Wind pulls at the upright edges of a rover's film cover, where clips would tear the bare film. This part spreads each clip's pull into the film.

- The film is soft white PP, 0.2 mm thick and 2,238 mm high, and yields at about 10 MPa.
- Clip spigots, 9.8 mm in diameter, pass through 22.5 mm in from the film's upright edge. From the bottom edge they stand at 80, 485, 890, 1,295, 1,702.5 and 2,220.5 mm.
- Each clip has a 30 mm head that clamps from outside.
- Level strips on the same film butt against this part, 45 mm from the edge.
- The edge pulls with 0.3 N/mm, so the most loaded clip, with 463 mm of edge to itself, takes 139 N.
- It has to stay flexible enough to roll up with the film, and last outdoors.
- Yearly need: 20.

On its own the film would meet a spigot with 139 N / (0.2 x 9.8 mm) = 71 MPa, seven times its yield. The load must enter along a line and not at a hole.

So I seal on a continuous strip of PP, the film's own polymer, which fuses to it without glue. At 1.5 mm thick its holes see 139 N / (1.5 x 9.8 mm) = 9.5 MPa, where stiff PP sheet bears about 22. It still bends enough to roll up with the cover. The sheet must be a UV-stabilised grade, since plain PP turns brittle within a year or so in the sun.

The strip is 45 mm wide, from the film's edge to the level strips. That centres the holes and leaves 17.5 mm of material beside each one, more than the clip's head covers. It runs the full 2,238 mm, so there is no end in mid-edge where a tear could start. Six 10 mm holes match the spigots. The outline is a plain rectangle, cut flat from sheet.

CAD program (FreeCAD, mm):

```python
"""Upright batten, drawn lying flat.

y is the height above the ground: the bottom edge of strip and film is at y = 320. x = 0 is the line of the holes.
"""

import FreeCAD as App
import Part
from FreeCAD import Vector

SECTION = 45
HALF = SECTION / 2
CAP_T = 3
POST_L = 2200
FOOT_Z = 270  # underside of the rover's frame, above the ground
LOW_Z = FOOT_Z + SECTION  # underside of the low rails
POST_Z = LOW_Z + SECTION
TOP_Z = POST_Z + POST_L + CAP_T
CLEAR_Z = 2000  # clear height under the cross rails
BATTEN_T = 1.5
EDGE_W, ROW_W = 45, 35  # widths of the strips along upright edges and along level rows
EYELET_D = 10
SIDE_LEVELS = (CLEAR_Z + HALF, TOP_Z - HALF)
ROW_LEVELS = (LOW_Z + HALF, *SIDE_LEVELS)
SIDE_BOTTOM = ROW_LEVELS[0] - ROW_W / 2
SIDE_TOP = ROW_LEVELS[-1] + ROW_W / 2
POST_SPACERS = range(400, CLEAR_Z, 405)


def film_sheet(size, middle, holes, thickness):
    """A flat sheet or tape on z = 0, with holes for the clips."""
    width, length = size
    x, y = middle
    sheet = Part.makeBox(width, length, thickness, Vector(x - width / 2, y - length / 2, 0))
    eyelets = [Part.makeCylinder(EYELET_D / 2, thickness, Vector(hx, hy, 0)) for hx, hy in holes]
    return sheet.cut(eyelets)


bottom = SIDE_BOTTOM
top = SIDE_TOP
levels = (*POST_SPACERS, *SIDE_LEVELS)
thickness = BATTEN_T

result = film_sheet((EDGE_W, top - bottom), (0, (top + bottom) / 2), [(0, z) for z in levels], thickness)
Part.show(result)
```
